Some users of our air slides bolt a stroke adjuster behind the table. Its hardened screw then strikes the table's rear face at every closing stroke, and the aluminium there needs protecting.
- One pad must serve both table sizes.
- It sits in the end of a side wall, 7 mm wide and 12 mm high on the large table, 6.2 mm wide and 8.5 mm high on the small one. The striking point is at mid-width, 7.5 or 4.8 mm from the table's outer face.
- The table's hole will be reamed to suit the pad.
- It must end flush with the rear face and stay in without screws.
- Either end may go in first.
- Indoor machines, -20 to 70 °C.
- 10,000 a year.

A plain round plug does this: the blow pushes it into its blind hole, never out, so a press fit is enough to keep it there. I turn it from 303 stainless bar, which needs no coating.

The small table's 6.2 mm wall sets the diameter. At 4.5 mm nominal, 0.85 mm of aluminium remains on each side. The pad is 4.53 mm across for a 4.5 mm reamed hole, and that 0.03 mm press holds it without a screw or adhesive. It is 4 mm long and is pressed in flush with the rear face. Hard blows may settle it by a tenth or two, which is to be tested.

Both ends carry the same 0.3 mm chamfer. It starts the pad straight in the hole, and the assembler needn't look which way round it is.

The part in build123d (millimetres):

```python
"""Striker pad. One size for both tables"""

import math
from build123d import *

LEAD_IN = 0.3  # chamfer where a part is pushed in
PAD_D, PAD_L, PAD_PRESS = 4.5, 4, 0.03
BASE = (Align.CENTER, Align.CENTER, Align.MIN)


def circles(part, radius, *heights):
    """The round edges of that radius at those heights."""
    return [e for e in part.edges().filter_by(GeomType.CIRCLE)
            if math.isclose(e.radius, radius, abs_tol=1e-4) and any(math.isclose(e.arc_center.Z, z, abs_tol=1e-4) for z in heights)]


radius = (PAD_D + PAD_PRESS) / 2
with BuildPart() as pad:
    Cylinder(radius, PAD_L, align=BASE)
    chamfer(circles(pad, radius, 0, PAD_L), LEAD_IN)

result = pad.part
```
